In a robot's forearm drive, a belt turns the hollow input shaft of a strain wave reducer. This is the pulley on that shaft. Distances run back from the reducer's mounting face.

- Shaft: Ø25 mm, bore Ø19, ending at 16 mm. It has a key 3 mm wide that stands 1.2 mm high, and a flat 0.5 mm deep opposite.
- Belt: HTD 3M, 6 mm wide, back 1.3 mm thick, its middle at 11.5 mm.
- The motor's pulley has 25 teeth and flanges. The belt must reduce the speed 1.6 times.
- Room, belt included: Ø43 mm, from 7 mm back.
- Peak torque 44 / (50 × 0.7) = 1.26 N m, at up to 2,800 rpm.
- It must not creep along the shaft.
- 300 a year.

A ratio of 1.6 from 25 teeth takes 40. The tip diameter is then 37.4 mm, and 40 mm with the belt on, inside the 43 mm room.

The motor's pulley already guides the belt, so this one has no flanges. It is a plain ring 7 mm wide for the 6 mm belt, turned from 6061 bar. The 40 round-bottomed grooves, 2 mm wide and 1.2 mm deep, are milled; their fit to the belt's teeth is to be tested.

The keyway reaches 13.9 mm from the axis and leaves 3.6 mm under the grooves. The key carries 1.26 / 0.0125 = 101 N on 1.2 × 7 mm, or 12 MPa, which aluminium bears easily.

An M3 set screw opposite the key presses on the shaft's flat and stops the pulley from creeping. Both ends of the bore are chamfered 0.3 mm to start it on the shaft.

The part in FreeCAD (millimetres):

```python
"""J4 pulley, of the forearm drive. z = 0 is its rear end, 15 mm back from the reducer's mounting face; z points toward the reducer."""

import math
import FreeCAD as App
import Part
from FreeCAD import Vector

PULLEY_KEY = (3, 1.2)  # width, height over the shaft
KEY_PLAY = 0.2  # over a key's back
HOLLOW_INPUT = (25, 16)  # J4: diameter, length behind the mounting face
BELT = (3, 6, 1.3)
LARGE_TEETH = 40
PULLEY_WIDTH = 7
PULLEY_GROOVE = (2, 1.2)


def tip_diameter(teeth):
    return round(teeth * BELT[0] / math.pi - 0.76, 1)


def set_screw_tap(teeth, bore):
    tip = tip_diameter(teeth) / 2
    return Part.makeCylinder(3 / 2, tip - bore / 2 + 0.5, Vector(-tip, 0, PULLEY_WIDTH / 2), Vector(1, 0, 0))


def pulley_profile(teeth, bore):
    r, tip = bore / 2 + 0.01, tip_diameter(teeth) / 2
    return [(r + 0.3, PULLEY_WIDTH), (tip, PULLEY_WIDTH), (tip, 0), (r + 0.3, 0), (r, 0.3), (r, PULLEY_WIDTH - 0.3)]


def keyway(bore):
    """Its width, and how far it reaches from the axis."""
    return PULLEY_KEY[0], bore / 2 + PULLEY_KEY[1] + KEY_PLAY


def groove_centre(teeth):
    return tip_diameter(teeth) / 2 - PULLEY_GROOVE[1] + PULLEY_GROOVE[0] / 2


def groove(teeth):
    """A round-bottomed belt groove on +x, open outward."""
    x, r = groove_centre(teeth), PULLEY_GROOVE[0] / 2
    bottom = Part.Arc(Vector(x, r, 0), Vector(x - r, 0, 0), Vector(x, -r, 0)).toShape()
    sides = Part.makePolygon([Vector(x, -r, 0), Vector(x + 2, -r, 0), Vector(x + 2, r, 0), Vector(x, r, 0)])
    outline = Part.Wire([bottom] + sides.Edges)
    return Part.Face(outline).extrude(Vector(0, 0, PULLEY_WIDTH))


teeth = LARGE_TEETH
bore = HOLLOW_INPUT[0]

points = [Vector(r, 0, z) for r, z in pulley_profile(teeth, bore)]
section = Part.Face(Part.makePolygon(points + points[:1]))
pulley = section.revolve(Vector(0, 0, 0), Vector(0, 0, 1), 360)

tool = groove(teeth)
pulley = pulley.cut([tool.rotated(Vector(0, 0, 0), Vector(0, 0, 1), i * 360 / teeth) for i in range(teeth)])

width, reach = keyway(bore)
pulley = pulley.cut(Part.makeBox(reach, width, PULLEY_WIDTH, Vector(0, -width / 2, 0)))
pulley = pulley.cut(set_screw_tap(teeth, bore))

result = pulley
Part.show(result)
```
